When a crane lowers a transformer's core into its tank, 18.6 kN on the hook with the cover, four small ramps (2,000 a year) steer the ends of its two feet into notches in a frame round the tank wall. Each ramp stands on the frame's flat top, in the 38 between the notch's edge and the wall, and meets the 5 mm thick end of a foot 80 wide, which should end up 4 inside the notch's edge. The foot is a channel with its 5 mm web on top and its two flanges reaching 25 below the web; the ramp stands at the middle of its width, between the flanges. The wall is 5 mm plate up to 30 above the frame, then a 3 mm strip to 40, and above that only 1.75 mm sheet set back by 3; the 6 kV turns begin 85 above the frame, 29 from the wall, and earthed steel must stay 25 from them, in oil.

The load hangs from the crane, so the ramp only has to push it sideways. It must catch a foot that comes down anywhere between the notch and the wall, so it takes up the whole 38.

The ramp meets only the foot's web, and the flanges land on the frame while the web is still 25 above it. So the ramp starts with an upright land 28 high, which stands 2 over the notch. The foot's end is then 2 inside the notch's edge while the flanges are still 3 above the frame, and once centred it passes the land with 2 to spare. With a land only 3 high and a face 30° off the upright, the face would be (25 - 3) × tan 30° = 12.7 outside the notch's edge when the flanges land, and the foot could come to rest on the frame with its end that far out.

Above the land, the face stands 45° off the upright. A steel edge slides down it, painted or not, as its friction is well below 1. That makes the ramp 28 + (38 + 2) / tan 45° = 68 high at the wall, or 65 once its top corner is rounded. Its top stays 20 below the first 6 kV turn, and the ramp's nearest point is about 32 from it. A 30° face would push the foot aside with more force for the same weight set down on it, but above this land it would come within 19 of that turn, where 25 is needed.

I cut it from 10 mm S235 plate, which stands on its edge without a brace. The top corner is rounded by 2.

CAD program (OpenSCAD, mm):

```openscad
// Foot guide. A ramp on the lower frame that leads a core foot into its notch; x runs from the notch's edge to the wall

$fn = 96;

GUIDE_T = 10;
GUIDE_LAND = 28;  // the foot's flanges hang 25 below the web that meets the ramp
GUIDE_ANGLE = 45;
GUIDE_OVERHANG = 2;  // how far the land stands over the notch
FOOT_GUIDE_W = 38;
TIP_R = 2;

height = GUIDE_LAND + (FOOT_GUIDE_W + GUIDE_OVERHANG) / tan(GUIDE_ANGLE);

// Points of an arc about centre c, from angle a0 to a1
function arc(c, r, a0, a1) =
    let (n = ceil(abs(a1 - a0) * $fn / 360))
    [for (i = [0:n]) let (a = a0 + (a1 - a0) * i / n) c + r * [cos(a), sin(a)]];

// The ramp's side view, its sharp tip rounded between the wall and the slope
module outline() {
    tip = [FOOT_GUIDE_W - TIP_R, height - TIP_R / tan(GUIDE_ANGLE / 2)];
    polygon(concat(
        [[-GUIDE_OVERHANG, 0], [FOOT_GUIDE_W, 0]],
        arc(tip, TIP_R, 0, 180 - GUIDE_ANGLE),
        [[-GUIDE_OVERHANG, GUIDE_LAND]]
    ));
}

rotate([90, 0, 0])
    linear_extrude(GUIDE_T, center = true)
        outline();
```
